Four of these hold the floor plate of a wafer prealigner to the two aluminium supports that carry everything above it.

Requirements:
- The plate is 10 mm thick. Each hole is 6.6 mm wide, with a counterbore 11.5 mm wide and 6.4 mm deep in the underside.
- The support stands on the plate's top and has an M6 thread, 14 mm deep.
- The underside rests close to the host's plate, so nothing may stand out of the counterbore.
- It is tightened by hand from below, before the unit is installed.
- The unit weighs up to 6 kg. If it is lifted by its top, each screw carries at most 6 x 9.81 / 4 = 15 N.
- Static charge drains from support to plate through this joint. Both are hard anodised, which insulates, so the support's thread and the head's seat in the plate are left bare.
- It works in a cleanroom, where rust and flaking plating aren't allowed.
- 240 are needed a year.

A standard socket head cap screw, ISO 4762 M6 x 16, does this job. It is cold-headed in stainless steel and bought, since 240 a year would never pay for heading tools. Stainless steel needs no plating and conducts the charge.

The length follows from the joint. The plate leaves 10 - 6.4 = 3.6 mm under the head, so 12.4 mm enter the support, about twice the thread's diameter. That stays 1.6 mm short of the thread's end. A 20 mm screw would need 16.4 mm and run out of thread before it clamped.

The head is 10 mm wide and 6 mm high, so it ends 0.4 mm above the underside, inside the counterbore. Only 0.75 mm is free round it, too little for a spanner, so it is driven by a 5 mm hexagon socket. The load is slight: 15 N on about 20 mm² is 0.75 MPa. A 0.6 mm chamfer leads the end into the thread.

The model, in build123d:

```python
"""Base screw, drawn head up with z = 0 under its head. In the plate it stands head down."""

from build123d import *

PITCH = {2: 0.4, 2.5: 0.45, 3: 0.5, 4: 0.7, 5: 0.8, 6: 1}
CAP_HEAD = {2: (3.8, 1.5), 2.5: (4.5, 2), 3: (5.5, 2.5), 4: (7, 3), 5: (8.5, 4), 6: (10, 5)}  # diameter, key
BUTTON_HEAD = {2.5: (4.7, 1.4, 1.5), 3: (5.7, 1.65, 2), 4: (7.6, 2.2, 2.5)}  # diameter, height, key
SCREWS = {
    "Base screw": ("ISO4762", 6, 16),
    "Deck screw": ("ISO4762", 5, 12),
    "Fence screw": ("ISO4762", 2, 10),
    "Post screw": ("ISO7380", 4, 16),
    "Cover screw": ("ISO7380", 3, 8),
    "Housing screw": ("ISO4762", 4, 10),
    "Bearing cap screw": ("ISO4762", 2.5, 8),
    "Motor screw": ("ISO4762", 3, 30),
    "Encoder screw": ("ISO4762", 2.5, 6),
    "Chuck screw": ("ISO4762", 3, 10),
    "Frame screw": ("ISO4762", 4, 16),
    "Optics board screw": ("ISO4762", 2, 5),
    "Sensor cover screw": ("ISO7380", 2.5, 6),
    "Presence screw": ("ISO4762", 3, 16),
    "Nest sensor screw": ("ISO4762", 2, 8),
    "Pad screw": ("ISO4762", 3, 12),
    "Manifold screw": ("ISO4762", 3, 10),
    "Valve screw": ("ISO4762", 2.5, 16),
    "Switch screw": ("ISO4762", 2.5, 20),
    "Controller screw": ("ISO4762", 3, 6),
    "Clip screw": ("ISO4762", 3, 6),
    "Tie post screw": ("ISO4762", 3, 10),
    "Earthing screw": ("ISO4762", 3, 5),
}
UP = (Align.CENTER, Align.CENTER, Align.MIN)
DOWN = (Align.CENTER, Align.CENTER, Align.MAX)
CUT = Mode.SUBTRACT


def hexagon(across_flats, z=0):
    with BuildSketch(Plane.XY.offset(z)) as outline:
        RegularPolygon(across_flats / 2, 6, major_radius=False)
    return outline.sketch


def make_screw(name):
    standard, m, length = SCREWS[name]
    with BuildPart() as screw:
        Cylinder(m / 2, length, align=DOWN)
        chamfer(screw.edges().sort_by(Axis.Z)[0], 0.6 * PITCH[m])
        if standard == "ISO4762":
            (head, key), height = CAP_HEAD[m], m
            Cylinder(head / 2, height, align=UP)
            chamfer(screw.edges().sort_by(Axis.Z)[-1], m / 10)
        else:
            head, height, key = BUTTON_HEAD[m]
            with BuildSketch(Plane.XZ):
                with BuildLine():
                    rim = Polyline((0.22 * head, height), (0, height), (0, 0), (head / 2, 0), (head / 2, 0.15 * height))
                    RadiusArc(rim @ 0, rim @ 1, 0.55 * head)
                make_face()
            revolve(axis=Axis.Z)
        extrude(hexagon(key, height), -0.55 * height, mode=CUT)
    return screw.part


result = [make_screw(name) for name in SCREWS if name == 'Base screw'][0]
```
